At the rear post of an indoor 19-inch rack this piece joins an extending UPS rail to two 9.5 mm square holes, 31.75 mm apart vertically, reached only from behind with a screwdriver. From the midpoint of those holes on the post's front face, the rail's last member ends 21.5 mm forward; it is a hat section open inboard, its crown's inner face 0.6 mm inboard, 22.2 mm high inside with 1.2 mm corner radii, and has 4.2 mm holes 29.5, 44.5 and 59.5 mm forward. When the rail is pushed shut, a tail 8 mm high on the neighbouring slide, 4.2 to 9.2 mm inboard, must be met 20 mm forward; that slide's panel then lies 3.55 mm inside the crown, the UPS passes 12.5 mm inboard, and the post carries up to 205 N, on 60,000 pieces a year for left and right rails.

The post needs a flat face with threads, and the hat needs a strap lying in its crown. One strip of 2 mm S355 does both, bent in a progressive die, tumbled and zinc plated. It is symmetric about mid-height, so one die serves both hands.

The flange is 43.2 mm high, with two extruded M6 collars pointing forward. Their holes are 3.8 mm long, so no nut is needed. Its inner edge bends forward 9.7 mm inboard of the holes, clear of the UPS. The strip then steps outward into the crown, and the front of that step, 20 mm from the post, meets the tail.

The strap is 19.5 mm high, which keeps it on the flat between the crown's corner radii. Three 4 mm rivets hold it. With their 1 mm flat heads inside, it takes 3 mm of the 3.55 mm over the panel. At the nearest rivet hole, 205 N × 29.5 mm on 125 mm³ gives 48 MPa in bending alone. The step works harder, as the same load twists it: 205 N × 19 mm on 24.3 mm³ gives 160 MPa in shear, against the 205 MPa at which S355 yields in shear.

The model, in FreeCAD:

```python
"""Rear bracket. The rear flange, and a strap that steps out into the crown; the step is the closing stop.

x runs outward from the bracket's inner face, y rearward from the rack's front post, and z up from mid-height.
The midpoint of the two holes, on the rear post's front face, is at x = 9.7, y = 477.5, z = 0.
"""

import FreeCAD as App
import Part
from FreeCAD import Vector

BEND = 0.8  # inside radius, in thicknesses
T, THIN = 2, 1.5  # this bracket's sheet; that of the hat and the neighbouring slide
CORNER = 1.5
CLOSED = 477.5
HEIGHT = 43.2
DEPTH = 10.6  # outer face of the hat's crown
END = 456  # rear end of the hat
THREAD, HOLE_PITCH, HOLE_X = 6, 31.75, 9.7
COLLAR_H = 1.8  # what the metal of a 5.55 bore for a formed thread gives
BRACKET_W = 15.3
BRACKET_CHAMFER = 2
BRACKET_RIM = 5.7  # a whole thickness of flat beyond the bend
STEP = END + THIN  # the face that meets the neighbouring slide's tail
STRAP_H = 19.5
STRAP_FROM = 410  # inside the crown
RIVETS = [418, 433, 448]
RIVET_HOLE = 4.2


def edges_at(body, points):
    """The edges whose middles lie at these points."""
    return [
        edge
        for edge in body.Edges
        if any(edge.CenterOfMass.distanceToPoint(Vector(*point)) < 1e-3 for point in points)
    ]


def round_corners(body, radius, corners):
    """Round the upright edges that stand at these corners of the section."""
    return body.makeFillet(radius, edges_at(body, [(x, y, 0) for x, y in corners]))


strap = DEPTH - THIN  # outer face of the strap
outside = [(0, CLOSED), (0, STEP), (strap, STEP + T)]
inside = [(T, CLOSED - T), (T, STEP + T), (strap - T, STEP)]

section = [
    (BRACKET_W, CLOSED),
    outside[0],
    outside[1],
    inside[2],
    (strap - T, STRAP_FROM),
    (strap, STRAP_FROM),
    outside[2],
    inside[1],
    inside[0],
    (BRACKET_W, CLOSED - T),
]
outline = Part.makePolygon([Vector(x, y, -HEIGHT / 2) for x, y in section + section[:1]])
bracket = Part.Face(outline).extrude(Vector(0, 0, HEIGHT))
bracket = round_corners(bracket, BEND * T + T, outside)
bracket = round_corners(bracket, BEND * T, inside)
bracket = bracket.makeChamfer(
    BRACKET_CHAMFER,
    edges_at(bracket, [(BRACKET_W, CLOSED - T / 2, side * HEIGHT / 2) for side in (-1, 1)]),
)

# Ahead of the flange's rim only the strap is left
rim = CLOSED - BRACKET_RIM
beside_strap = Part.makeBox(DEPTH, rim, HEIGHT, Vector(0, 0, STRAP_H / 2))
beside_strap = beside_strap.makeFillet(
    CORNER, edges_at(beside_strap, [(DEPTH / 2, rim, STRAP_H / 2)])
)
bracket = bracket.cut([beside_strap, beside_strap.mirror(Vector(0, 0, 0), Vector(0, 0, 1))])
bracket = bracket.removeSplitter()
bracket = bracket.makeFillet(
    CORNER,
    edges_at(bracket, [(strap - T / 2, STRAP_FROM, side * STRAP_H / 2) for side in (-1, 1)]),
)

rivet_holes = [
    Part.makeCylinder(RIVET_HOLE / 2, DEPTH, Vector(0, y, 0), Vector(1, 0, 0)) for y in RIVETS
]
bracket = bracket.cut(rivet_holes)

# Two extruded collars behind the flange's bearing face, and their M6 holes with drawn-in mouths
forward = Vector(0, -1, 0)
centres = [Vector(HOLE_X, CLOSED, side * HOLE_PITCH / 2) for side in (-1, 1)]
mouth = THREAD / 2 + T / 3
collars = [Part.makeCylinder((THREAD + T) / 2, T + COLLAR_H, c, forward) for c in centres]
holes = [Part.makeCylinder(THREAD / 2, 2 * (T + COLLAR_H), c, forward) for c in centres]
mouths = [Part.makeCone(mouth, 0, mouth, c, forward) for c in centres]
bracket = bracket.fuse(collars).removeSplitter()
bracket = bracket.cut(holes).cut(mouths).removeSplitter()

result = bracket
Part.show(result)
```
